- Fills the little finger of the cosmetic glove on a child's prosthetic hand. It takes no part in the grip, but must yield when knocked and spring back.
- Datum: the knuckle axis, measured along the flat face that carries the finger. That face lies 6.6 mm to the back of the axis.
- Face: runs from −2.8 to 14.3 mm and has two M2.5 threads, at 5.6 and 11.7 mm.
- Glove: its finger curls toward the palm. There is room up to 75 mm along the face, 30 mm to the palm side of it and 9 mm across.
- Knock: 5 N at the tip, square to the face, without lasting bend.
- Sweat, and hundreds of swings a day with the other fingers.
- 150 a year.

The finger needs to be light, tough and springy, so it is nylon PA6. At 150 a year a mould would not pay. The shape is one side view, 7 mm wide throughout, which can be milled from sheet.

The root is a 4 mm thick pad that covers the whole face. Its two countersinks are sized for an M3 head, so each M2.5 screw can sit in a countersunk washer that spreads its load on the plastic.

Beyond the pad the first joint thins to about 2 mm and acts as the spring. Its thinnest place, 1.9 mm, lies 31 mm short of the tip, so 5 N bends it with 5 × 31 / 4.2 = 37 MPa, which nylon takes without a set. From there the blade thickens to nearly 8 mm and curls to the palm side, to give the glove a finger's shape. Its bends and tip are rounded in side view. Left square, the edges along both its sides would wear through the glove from inside. So they are rounded by 0.5 mm from the pad to the tip, and so are the pad's own edges on the back, over which the glove is drawn at the knuckle. That takes only 0.02 mm off the rims of the countersinks, and adds only 1 MPa at the thinnest place, which the sum above includes. The pad's edges on the carrying face stay square.

CAD program (CadQuery, mm):

```python
"""Little finger. x runs along the carrying face from square over the knuckle axis; y = 0 is that face, 6.6 mm to the back of the axis, and +y points to the back."""

import cadquery as cq

SEAT_HEEL = -2.8
SEAT_TOP = 14.3
OUTER_W = 7
EDGE_R = 0.5  # along both sides, to spare the glove
LITTLE_SCREWS = (5.6, 11.7)
FINGER_WASHER_SEAT = 3
OUTER_ROOT = ((16.9, 2.4, 1.3), (14.8, 4, 1), (-0.6, 4, 2.5), (SEAT_HEEL, 0), (SEAT_TOP, 0))
LITTLE_BLADE = ((37.1, -1.7, 2), (46, -11.6, 4), (56, -17.6, 6), (64.6, -25.6, 2.6), (68.8, -21.6, 2.6), (58.3, -10.2, 6), (40.6, 1.4, 2.5), (37.2, 0.2, 3))


def layer(corners, z0, z1):
    """A polygon, anticlockwise, with corners (x, y) or (x, y, radius), from z0 to z1."""
    body = cq.Workplane("XY", origin=(0, 0, z0)).polyline([c[:2] for c in corners]).close().extrude(z1 - z0)
    for x, y, *r in corners:
        if r:
            body = body.edges(cq.selectors.NearestToPointSelector((x, y, (z0 + z1) / 2))).fillet(r[0])
    return body


CLEAR = {1.6: 1.8, 2: 2.2, 2.5: 2.7, 3: 3.2}
COUNTERSINK = {2: 4.4, 2.5: 5.5, 3: 6.3}

OUTER_TOP = cq.Plane(origin=(0, OUTER_ROOT[1][1], 0), xDir=(0, 0, 1), normal=(0, 1, 0))
blade = LITTLE_BLADE
screws = LITTLE_SCREWS

pad_end = (SEAT_TOP, OUTER_ROOT[1][1])  # pad and blade are rounded apart, and joined over the end of the carrying face

pad = (
    layer((pad_end, *OUTER_ROOT[2:]), -OUTER_W / 2, OUTER_W / 2)
    .faces("|Z")
    .edges(">Y")
    .fillet(EDGE_R)  # runs on round the heel; the edges on the carrying face stay square
)

finger = (
    layer((*OUTER_ROOT[:2], pad_end, OUTER_ROOT[-1], *blade), -OUTER_W / 2, OUTER_W / 2)
    .faces("|Z")
    .edges("not |Y")
    .fillet(EDGE_R)  # all but the joint with the pad
    .union(pad)
)

result = (
    finger.copyWorkplane(cq.Workplane(OUTER_TOP))
    .pushPoints([(0, along) for along in screws])
    .cskHole(CLEAR[FINGER_WASHER_SEAT], COUNTERSINK[FINGER_WASHER_SEAT], 90)
)
```
